The upper sides of a 4 m storage cabinet are closed by panels stacked at 500 mm pitch between rounded corner trims, which start 1,170 mm apart and are fitted afterwards. Behind each trim stands a post with a leg 6 mm thick that ends 12 mm behind the cabinet's outer face; the legs' outer sides are 1,168 mm apart and have M5 threads 20 mm behind that face, 100 mm above and below the panel's middle. The panels carry no load beyond a hand's push, no screw should show on the outside, and 960 are needed a year.

A shallow pan of 1 mm DC01 is stiff enough at this length, and laser cutting and folding suit a plain part with four holes.

Its fixing is hidden in the corner. The end flanges, 35 mm deep, reach round the outer sides of the post legs and are screwed there through 5.5 mm holes; the trims then cover the screws. The price is that the trims at both ends must come off before a panel does.

The upper and lower edges have 15 mm flanges, which stiffen the sheet and give the seams a clean fold. They stop 22 mm short of the panel's ends. Run to the ends, they would strike the post legs, which come to within 12 mm of the outer face.

The panel is 499 mm high, so a 1 mm seam remains at the 500 mm pitch. Beyond the folds its four corners run on flat to the full 1,170 x 499 mm, with a 1 mm relief slit beside each fold. Without these corners the face would stop 5 mm short over the last 22 mm at each end, above and below, and 12 mm short over the last 5 mm, where the end flange is folded back. Two stacked panels would leave a hole there, 11 mm high and, right beside the trim, 25 mm. What still shows at each corner is the two slits, 5 mm long. The folding punch must be no longer than the fold, 1,126 mm at the edges and 475 mm at the ends, or it bends the corners too. Inside bend radii are 4 mm.

The panels that adjoin this stack above and below need the same flat corners where they meet it, and their designers are asked for them. With those corners missing, a hole 6 mm high, and 13 mm right beside the trim, stays at these two seams.

The model, in CadQuery:

```python
"""Side panel."""

import cadquery as cq

DEPTH = 1340
TRIM_R = 85
PANEL_H = 500
SEAM = 1
SKIN, END_FLANGE, EDGE_FLANGE, EDGE_SETBACK = 1, 35, 15, 22
SKIN_BEND = 4  # the inside radius of the long folds, which open the seams a little
RELIEF = 1  # the slit between a fold and the flat corner beside it
SKIN_SCREW_OUT = 20
SKIN_SCREW_IN = 150
PLATE_T = 10


def skin_screws(low, high):
    """Heights of the screws in the end flanges of the panel between two seams."""
    return [low + SKIN_SCREW_IN, high - SKIN_SCREW_IN]


def trough(plane, width, depth, t, r):
    """The section of a sheet folded up at both sides; the inside radius is r."""
    x, bend = width / 2, r + t
    return (
        cq.Workplane(plane)
        .moveTo(-x, depth)
        .lineTo(-x, bend)
        .tangentArcPoint((bend - x, 0), relative=False)
        .lineTo(x - bend, 0)
        .tangentArcPoint((x, bend), relative=False)
        .lineTo(x, depth)
        .lineTo(x - t, depth)
        .lineTo(x - t, bend)
        .tangentArcPoint((x - bend, t), relative=False)
        .lineTo(bend - x, t)
        .tangentArcPoint((t - x, bend), relative=False)
        .lineTo(t - x, depth)
        .close()
    )


def panel(length, height, screws):
    """A shallow pan, its face on z = 0. The end flanges are screwed to the corner posts, behind the trims."""
    x, y, bend = length / 2, height / 2, SKIN_BEND + SKIN
    corner_x, corner_y = EDGE_SETBACK - RELIEF, PLATE_T + 2 - RELIEF
    edges = trough("YZ", height, EDGE_FLANGE, SKIN, SKIN_BEND).extrude(x - EDGE_SETBACK, both=True)
    ends = trough("XZ", length, END_FLANGE, SKIN, SKIN_BEND).extrude(y - PLATE_T - 2, both=True)
    return (
        cq.Workplane("XY")
        .rect(length - 2 * bend, height - 2 * bend)
        .extrude(SKIN)
        .union(edges)
        .union(ends)
        # flat corners carry the seam on to the trims
        .union(
            cq.Workplane("XY")
            .rarray(length - corner_x, height - corner_y, 2, 2)
            .rect(corner_x, corner_y)
            .extrude(SKIN)
        )
        .cut(
            cq.Workplane("YZ")
            .pushPoints([(z, SKIN_SCREW_OUT) for z in screws])
            .circle(5.5 / 2)
            .extrude(x, both=True)
        )
    )


length = DEPTH - 2 * TRIM_R
height = PANEL_H

result = panel(length, height - SEAM, screws=skin_screws(-height / 2, height / 2))
```
